Two electrical boxes at the foot of a foundry robot must keep out dust, oil mist and spray where their flat steel lids, 4 mm thick, close. Each box mouth measures 160 by 150 mm outside, with corners of 10 mm radius and a 6 mm wall. Four M5 screws stand 140 by 130 mm apart, on bosses that are 17 mm across at the mouth and fill the corners. The seal between box and lid is loaded only by these screws and has to survive repeated opening; at 400 robots a year, 800 are needed.

The gasket is of soft closed-cell NBR sponge. NBR withstands the oil mist, and a flat gasket cut from sheet needs no groove in the box and no mould. A laser cuts outline, holes and window in one go.

The gasket follows the box's outer shape. Along the sides it is as wide as the wall, 6 mm, so it does not hang into the opening. In the corners the window is rounded to 33 mm. That carries the rubber inward over the bosses and leaves 4 mm between each screw hole and the window, so the seal passes inside the screws and their 8 mm holes cannot leak into the box.

At 1.5 mm the sheet is thick enough to level out a machined box face and a laser-cut lid. Screwed down to about 1.2 mm it is squeezed by a fifth, which seals without pushing the rubber out from under the lid.

In solid NBR only the corners would get that squeeze, and the middles of the sides might leak. It takes at least 1 MPa, or 6 N on each millimetre of side; under that the 4 mm lid, reckoned as a beam 150 mm wide between screws 140 mm apart, would bow by about 0.36 mm, more than the 0.3 mm squeeze. The sponge gives way by a fifth at about 0.05 MPa, and the lid then bows by only 0.02 mm.

That squeeze takes only some 50 N a screw, while an M5 screw tightened as usual pulls with thousands and would crush the sponge for good in the corners. So a steel ring 1.2 mm thick, 5.5 mm inside and 8 mm outside, goes round each screw as a stop between box and lid. The gasket's screw holes are 8 mm wide to take the rings, and the corners of its window have a radius of 33 mm, which keeps 4 mm of sponge between hole and window.

At full torque a grade 10.9 screw pulls with some 10 kN and would press its ring into the aluminium box with nearly 400 MPa. So the lid screws are tightened to only 3 N m, which gives about 3 kN and 110 MPa. The rings are pieces of their own, four to a gasket and 3,200 a year, and are asked of the boxes' designer.

The part in FreeCAD (millimetres):

```python
"""Lid gasket."""

import FreeCAD as App
import Part
from FreeCAD import Vector

BOX = (160, 150, 90)
BOX_WALL = 6
GASKET = 1.5

LID_POINTS = [(x, y) for x in (-70, 70) for y in (-65, 65)]
LID_RING = (5.5, 8, 1.2)  # bore, outside, height: a steel stop round each lid screw


def plate(u0, v0, u1, v1, r, t, holes=()):
    """A flat piece on z = 0; holes are (x, y, diameter)."""
    piece = Part.makeBox(u1 - u0, v1 - v0, t, Vector(u0, v0, 0))
    upright = [e for e in piece.Edges if e.BoundBox.ZLength > t / 2]
    piece = piece.makeFillet(r, upright)
    if holes:
        piece = piece.cut([Part.makeCylinder(d / 2, t + 2, Vector(x, y, -1)) for x, y, d in holes])
    return piece


def make_lid_gasket():
    """Soft closed-cell NBR sponge; its screw holes take the stop rings."""
    w, h = BOX[0] / 2, BOX[1] / 2
    piece = plate(-w, -h, w, h, 10, GASKET, [(*p, LID_RING[1]) for p in LID_POINTS])
    opening = plate(BOX_WALL - w, BOX_WALL - h, w - BOX_WALL, h - BOX_WALL, 33, GASKET)
    return piece.cut(opening)


result = make_lid_gasket()
Part.show(result)
```
